Two thin rails carry a toy roller's drum and need tying together at their front ends. Their inner faces are 71 mm apart; each rail is 2.5 mm thick and 12.5 mm high, with an upright slot of 7.5 x 2.46 mm centred on its height, 31.25 mm ahead of the drum's axis. The drum has a radius of 25 mm. The drum's weight goes into the rails elsewhere, so the worst load here is a table leg between the rails, against which the motor pushes with at most 1.7 N. Pressed together by hand, indoors, 20,000 a year.

The tie mostly keeps the rails parallel, and the push of 1.7 N is small. A 2.5 mm plywood strip, laser cut, is enough: in the middle of 71 mm the push makes 30 N mm, or 2.3 MPa on a 12.5 x 2.5 mm section.

Standing upright on the slots' line, the strip leaves 5 mm to the drum. It is as high as the rails, 12.5 mm, so their edges line up and no step catches fingers.

Each end has a shoulder that sets the 71 mm and one tab 7.6 mm wide in the 7.5 mm slot. The tab ends flush with the rail's outer face. Two L-shaped slits reach 2 mm behind the shoulder and let it spring, because this joint must hold by friction alone and still come apart when the drum is taken out.

The model, in OpenSCAD:

```openscad
// Front crossbar, drawn lying flat. X is up and Y runs from rail to rail; Z points ahead
// from the rear face, which stands 30 mm ahead of the drum's axis.

$fn = 96;

PLY = 2.5;  // the batch's measured thickness, which every slot follows
GRIP = 0.1;  // a tab is this much wider than its slot or notch; the kerf is set for it on a test comb
LEAD_IN = 0.3;
SLIT = 0.3;  // relief slits let tabs and notches yield
// the two L-shaped slits of a split tab
SPLIT_PITCH = 2.8;
SPLIT_ROOT = 2;
SPLIT_HOOK = 1.8;
FRAME_WIDTH = 76;
FRAME_INNER = FRAME_WIDTH - 2 * PLY;
RAIL_HEIGHT = 12.5;
FRAME_TAB = 7.5;
EPS = 0.01;

// Places at the two ends of a strip along Y, facing outward.
module both_ends(length) {
    for (side = [-1, 1])
        translate([0, side * length / 2])
            rotate(side * 90)
                children();
}

// A tab along +X from a shoulder at the origin, with lead-in corners.
module tab(width) {
    half = (width + GRIP) / 2;
    polygon([
        [-EPS, -half],
        [PLY - LEAD_IN, -half],
        [PLY, -half + LEAD_IN],
        [PLY, half - LEAD_IN],
        [PLY - LEAD_IN, half],
        [-EPS, half]
    ]);
}

// The two L-shaped slits that make a tab springy.
module tab_slits() {
    for (side = [0, 1])
        mirror([0, side])
            translate([-SPLIT_ROOT, SPLIT_PITCH / 2 - SLIT / 2]) {
                square([SPLIT_ROOT + PLY + EPS, SLIT]);
                square([SLIT, SPLIT_HOOK]);
            }
}

linear_extrude(PLY)
    difference() {
        union() {
            square([RAIL_HEIGHT, FRAME_INNER], center = true);
            both_ends(FRAME_INNER) tab(FRAME_TAB);
        }
        both_ends(FRAME_INNER) tab_slits();
    }
```
